When a winch's crank is let go, this pawl catches a ratchet wheel and holds the load.

- Pivot: a fixed spacer, 12.64 mm in diameter, 42 mm from the wheel's axis.
- Wheel: 15 hardened teeth, 61 mm over the tips and 53 mm at the roots, 9.7 mm thick. The holding faces are undercut slightly.
- Along the pivot there are 17 mm, shared with a torsion spring. Measured from the cover at one end, the wheel begins at 1.7 mm with new brake discs and at 3.4 mm with worn ones.
- The spring's 1.2 mm wire hooks over the pawl's back, 15 mm from the pivot's axis and 9.5 mm off its centre line.
- Load: 1.2 kN held for days, 1.9 kN at peak. It must not slip out of a tooth.
- It clicks over every tooth while raising, with little oil.
- 3,000 a year are needed.

The pawl should push straight along its own length. I therefore aim it tangent to the middle of the teeth, at 28.5 mm radius, which puts the nose √(42² − 28.5²) = 30.9 mm from the pivot, less 0.3 mm clearance.

The nose is raked 12°. With the undercut teeth, the load then draws the pawl in and can't push it out.

It is 10 mm thick, which leaves 7 mm for the spring. With worn discs it still overlaps the wheel by 6.6 mm. On about 3 mm of tooth height, 1.9 kN gives roughly 100 MPa.

Constant clicking wears the nose, while a shock load wants a tough core. Case-hardened 16MnCr5 gives both. The flat shape is laser cut from plate, then drilled, hardened and ground.

The 12.8 mm bore turns freely on the spacer. Round it, a 9.5 mm radius eye leaves 3.1 mm of wall, and the back continues at that height to seat the spring's hook.

CAD program (OpenSCAD, mm):

```openscad
/* Pawl. The pivot is the origin; the nose points along +x, the teeth pass under it on the -y side. */

$fn = 96;

RATCHET_D = 61;
RATCHET_ROOT = 53;
PAWL_RAKE = 12;
PAWL_AT = 42;
PAWL_T = 10;
PAWL_EYE_R = 9.5;
PAWL_BORE = 12.8;
BITE_R = (RATCHET_D + RATCHET_ROOT) / 4;
PAWL_L = sqrt(pow(PAWL_AT, 2) - pow(BITE_R, 2));
HOOK_AT = 15;

depth = (RATCHET_D - RATCHET_ROOT) / 2;
nose = PAWL_L - 0.3;
rake = tan(PAWL_RAKE);

function unit(v) = v / norm(v);

// Arc of radius r that rounds the corner p between its neighbours a and b
function round_corner(a, p, b, r, steps = 16) =
    let (
        u = unit(a - p),
        v = unit(b - p),
        half = acos(u * v) / 2,
        c = p + unit(u + v) * r / sin(half),
        mid = atan2(p[1] - c[1], p[0] - c[0]),
        sweep = (180 - 2 * half) * sign(cross(p - a, b - p))
    )
    [for (i = [0 : steps])
        let (t = mid + sweep * (i / steps - 0.5))
        c + r * [cos(t), sin(t)]];

module outline() {
    eye = [for (a = [90 : 2.5 : 325]) PAWL_EYE_R * [cos(a), sin(a)]];
    corners = [
        eye[len(eye) - 1],
        [12, -1],
        [17, 0.8],
        [nose + depth * rake, 0.05 - depth / 2],
        [nose - depth / 2 * rake, depth],
        [HOOK_AT + 4, PAWL_EYE_R],
        eye[0]
    ];
    radii = [0, 6, 6, 0.8, 0.8, 6, 0];

    difference() {
        polygon(concat(eye, [
            for (i = [1 : len(corners) - 2])
                each round_corner(corners[i - 1], corners[i], corners[i + 1], radii[i])
        ]));
        circle(d = PAWL_BORE);
    }
}

linear_extrude(height = PAWL_T)
    outline();
```
